Sixty soft fingers a year, handled indoors by children, each need one flexible floor that seals the air chambers and bends with them; a woven band inside it, 17 x 0.5 mm and centred 1.75 mm above the underside, keeps it from stretching. Measured along that band from the root face, the silicone body above is 21 mm wide and 102.2 mm long, with twelve openings of 3.8 x 17 mm at 9.5 mm and every 8 mm after, joined by a 3 mm wide channel; the body is moulded straight and rests straight, but the part is drawn with air in the finger, which bends the joint midway between openings by -9, -6, -2, 5, 9, 11, 14, 15, 15, 13 and 10° (plus is toward the underside), each over 7 mm, and there the body's edges are solid for 4 mm upward and may be recessed. A 12 mm tube lies 4 mm deep in the root, centred 8 mm above the underside, and air at 90 kPa pushes down with about 6 N at each opening.

The floor must bend freely and bond to a silicone body, so it is soft silicone too, moulded round the woven band. At 3 mm thick it has 1 mm of rubber above the band and 1.5 mm below, with 2 mm beyond each edge.

It is moulded straight, like the body, so nothing pulls on the joint when the finger is idle. The program draws it as air bends it, 75° in all from root to tip, and a tray made to that shape would be wrong: set `bends` to `STRAIGHT` for the tray. Air tends to peel that joint from its edges. I add three ribs per edge at each bend, where the body is solid: 0.9 mm long, 2.6 high and 1.2 deep, at 1.8 mm pitch. They key the two together, locate the body during bonding and finish flush with the flanks. About 1 mm of unbroken land stays between them and the openings.

The tube's lowest point is 2 mm above the underside, below the strip's top face, so a shallow round bed takes it and reaches down to the band. Ribs and bed share one face, so one tray forms both and the cover is plain.

CAD program (build123d, mm):

```python
"""Base strip. Closes the cavities from below; it is cast round the mesh."""

import functools
import math
from build123d import *

WIDTH = 21
PITCH = 8
ROOT_L, TIP_L = 9.5, 4.7  # from the end faces to the middles of the first and the last chamber
STRAIGHT = (0,) * 11
ARCHED = (-9, -6, -2, 5, 9, 11, 14, 15, 15, 13, 10)
STIFF_L = 1  # the base stays straight under the middle of a chamber
BASE_T = 3
MESH_N, MESH_T, MESH_W = 1.75, 0.5, 17
RIBS, RIB_PITCH = 3, 1.8  # under each slot they key the base into the body, flush with both flanks
RIB_W, RIB_H = 0.9, 2.6
RIB_DEPTH = 1.2  # leaves an unbroken land round the air
OVERLAP = 0.5  # how far the ribs reach down into the strip
INLET_N = 8
INLET_BORE, SOCKET_L = 6, 4
GLUE_PLAY = 0.1
SLEEVE_D = 12
CHAMBERS = [ROOT_L + k * PITCH for k in range(len(STRAIGHT) + 1)]
SLOTS = [s + PITCH / 2 for s in CHAMBERS[:-1]]
FLEX_L = PITCH - STIFF_L
END_S = CHAMBERS[-1] + TIP_L


def flex(bend, run):
    """The way along the mesh over a run of one slot's flexing length."""
    if not bend:
        return Pos(X=-run)
    radius = FLEX_L / math.radians(bend)
    return Pos(Y=-radius) * Rot(Z=bend * run / FLEX_L) * Pos(Y=radius)


@functools.cache
def station(s, bends=ARCHED):
    """The finger's section at s, in side view: origin on the underside, y up through the roof, x toward the root."""
    place, done = Pos(Y=MESH_N), 0
    for slot, bend in zip(SLOTS, bends):
        start = slot - FLEX_L / 2
        if s <= start:
            break
        run = min(s - start, FLEX_L)
        place = place * Pos(X=done - start) * flex(bend, run)
        done = start + run
    return place * Pos(done - s, -MESH_N)


def spot(s, n, bends=ARCHED, ahead=0):
    """A point of the side view, n above the underside at s and ahead of that section toward the tip."""
    point = (station(s, bends) * Pos(-ahead, n)).position
    return point.X, point.Y


def contour(n, bends, start=0, end=END_S):
    """The line at height n: straight under each chamber, an arc under each bent slot."""
    with BuildLine() as line:
        for slot, bend in zip(SLOTS, bends):
            if bend and start < slot < end:
                Line(spot(start, n, bends), spot(slot - FLEX_L / 2, n, bends))
                ThreePointArc(*(spot(slot + k * FLEX_L / 2, n, bends) for k in (-1, 0, 1)))
                start = slot + FLEX_L / 2
        Line(spot(start, n, bends), spot(end, n, bends))
    return line.line


def layer(low, high, width, bends, start=0, end=END_S):
    """What lies between two heights along the finger."""
    lower, upper = contour(low, bends, start, end), contour(high, bends, start, end)
    with BuildPart() as strip:
        with BuildSketch(Plane.XZ):
            with BuildLine():
                add([lower, upper])
                Line(spot(start, low, bends), spot(start, high, bends))
                Line(spot(end, low, bends), spot(end, high, bends))
            make_face()
        extrude(amount=width / 2, both=True)
    return strip.part


@functools.cache
def ribs(bends):
    """Three under each slot, along both edges of the base."""
    places = [station(slot + (k - (RIBS - 1) / 2) * RIB_PITCH, bends) * Pos(Y=BASE_T + RIB_H) for slot in SLOTS for k in range(RIBS)]
    with BuildPart() as keys:
        with BuildSketch(Plane.XZ.offset(WIDTH / 2)):
            with Locations(places):
                Rectangle(RIB_W, RIB_H + OVERLAP, align=(Align.CENTER, Align.MAX))
        extrude(amount=-RIB_DEPTH)
        mirror(about=Plane.XZ)
    return keys.part


def inlet(proud=0):
    """The sleeve's socket in the root block, and the bore from it to the first cavity."""
    with BuildPart() as way_in:
        for d, depth in ((SLEEVE_D + GLUE_PLAY, SOCKET_L), (INLET_BORE, ROOT_L)):
            with BuildSketch(Plane.YZ.offset(proud)):
                with Locations((0, INLET_N)):
                    Circle(d / 2)
            extrude(amount=-proud - depth)
    return way_in.part


def make_strain_mesh(bends=ARCHED):
    """Open weave that bends but does not stretch. It is cut flat, as long as the finger."""
    return layer(MESH_N - MESH_T / 2, MESH_N + MESH_T / 2, MESH_W, bends)


@functools.cache
def base_outside(bends):
    """The strip with its ribs and a shallow bed for the sleeve."""
    strip, keys, bed = layer(0, BASE_T, WIDTH, bends), ribs(bends), inlet()
    with BuildPart() as base:
        add([strip, keys])
        add(bed, mode=Mode.SUBTRACT)
    return base.part


bends = ARCHED  # as drawn, with air in the finger; STRAIGHT gives the shape to mould

outside, mesh = base_outside(bends), make_strain_mesh(bends)
with BuildPart() as base:
    add(outside)
    add(mesh, mode=Mode.SUBTRACT)

result = base.part
```
